This wheel has to turn around a fixed plastic support and drive a pinion above it. It belongs to the second stage of a small servo, with 0.17 N·m at stall and 570 rpm running free, greased. We need 30,000 a year.

Datum: underside of the teeth, on the wheel's own axis, Z up, mm.
- Driving pinion: module 0.3, 11 teeth, 20°, shift +0.4, axis 9.0 away, teeth Z −0.4 to 1.5. Ratio 49:11.
- Fixed support, on the axis: Ø6.8 up to Z 1.55, then Ø4.2 up to Z 3.95, with a Ø2 pin standing on.
- Driven pinion, on that pin: hardened tooth stubs on Ø3.56, 1.7 long, from Z 4.0 up.
- Neighbouring gears on the driving pinion's axis: Ø6.6 from Z 1.55 up, and Ø14.7 from Z 6.05 up.

The teeth must run low, at the driving pinion, while the driven pinion can only start above the support. So the wheel becomes a bell: a thin toothed rim with a tall hollow hub.

The hub is bored Ø7.6 and 4.0 deep, which clears the support by 0.4 a side and 0.05 on top. Its outside is Ø9.6, for a 1 mm wall, and stays 0.9 from the neighbouring pinion. It ends at 5.7, 0.35 under the large gear. The top is 1.7 thick, with a Ø3.5 bore that the stubs bite into.

There are 49 teeth in module 0.3, with a shift of −0.4 to keep the 9.0 distance. The face is 1.2, since the neighbour begins at 1.55. At stall it carries 0.17 / 0.00735 = 23 N.

I turn it from brass bar and hob the teeth. Brass takes the stubs' bite and runs well on a steel pinion.

The model, in FreeCAD:

```python
"""Second wheel."""

import math

import FreeCAD as App
import Part
from FreeCAD import Vector

LEAD_IN = 0.3
SECOND_WHEEL = (0.3, 49, -0.4, 20)  # module, count, shift, angle
BACKLASH = 0.015
EDGE = 0.1
SECOND_FACE = 1.2
SECOND_SEAT = 3.5
BELL_D, BELL_H, BELL_BORE, BELL_DEPTH = 9.6, 5.7, 7.6, 4
ORIGIN, AXIS = Vector(0, 0, 0), Vector(0, 0, 1)


def polar(radius, angle):
    return Vector(radius * math.cos(angle), radius * math.sin(angle), 0)


def spline(points):
    curve = Part.BSplineCurve()
    curve.interpolate(points)
    return curve.toShape()


def toothed(teeth):
    """Involute outline with rounded roots, one tooth on +X."""
    module, count, shift, angle = teeth
    pressure = math.radians(angle)
    pitch = module * count / 2
    base = pitch * math.cos(pressure)
    tip = module * (count / 2 + 1 + shift)
    root = module * (count / 2 - 1.25 + shift)
    foot = root + module / 4  # outside the base circle, so the flanks are involute all the way
    half = ((math.pi / 2 + 2 * shift * math.tan(pressure)) / count - BACKLASH / (2 * pitch)
            + math.tan(pressure) - pressure)
    radii = [foot + (tip - foot) * (step / 4) ** 1.5 for step in range(5)]
    flank = [(r, half - math.tan(math.acos(base / r)) + math.acos(base / r)) for r in radii]
    step, heel = 2 * math.pi / count, flank[0][1]
    rising = [polar(r, -a) for r, a in flank]
    falling = [polar(r, a) for r, a in reversed(flank)]
    tooth = [
        spline(rising),
        Part.Arc(rising[-1], Vector(tip, 0, 0), falling[0]).toShape(),
        spline(falling),
        Part.Arc(falling[-1], polar(root, step / 2), polar(foot, step - heel)).toShape(),
    ]
    edges = [edge.rotated(ORIGIN, AXIS, 360 * i / count) for i in range(count) for edge in tooth]
    return Part.Face(Part.Wire(edges))


def seat(diameter, mouth, bottom, lead_in=LEAD_IN):
    """A straight bore from the height mouth to the height bottom, with its lead-in."""
    way, r = (1 if bottom > mouth else -1), diameter / 2
    points = [(0, mouth), (r + lead_in, mouth), (r, mouth + way * lead_in), (r, bottom), (0, bottom), (0, mouth)]
    profile = Part.Face(Part.makePolygon([Vector(x, 0, z) for x, z in points]))
    return profile.revolve(ORIGIN, AXIS, 360)


bell = Part.makeCylinder(BELL_D / 2, BELL_H)
rim = [e for e in bell.Edges if e.BoundBox.ZMin > BELL_H - 0.01]
bell = bell.makeChamfer(LEAD_IN, rim)

wheel = bell.fuse(toothed(SECOND_WHEEL).extrude(Vector(0, 0, SECOND_FACE))).removeSplitter()
wheel = wheel.cut(seat(BELL_BORE, 0, BELL_DEPTH))
wheel = wheel.cut(seat(SECOND_SEAT, BELL_H, BELL_DEPTH, EDGE))

result = wheel.removeSplitter()
Part.show(result)
```
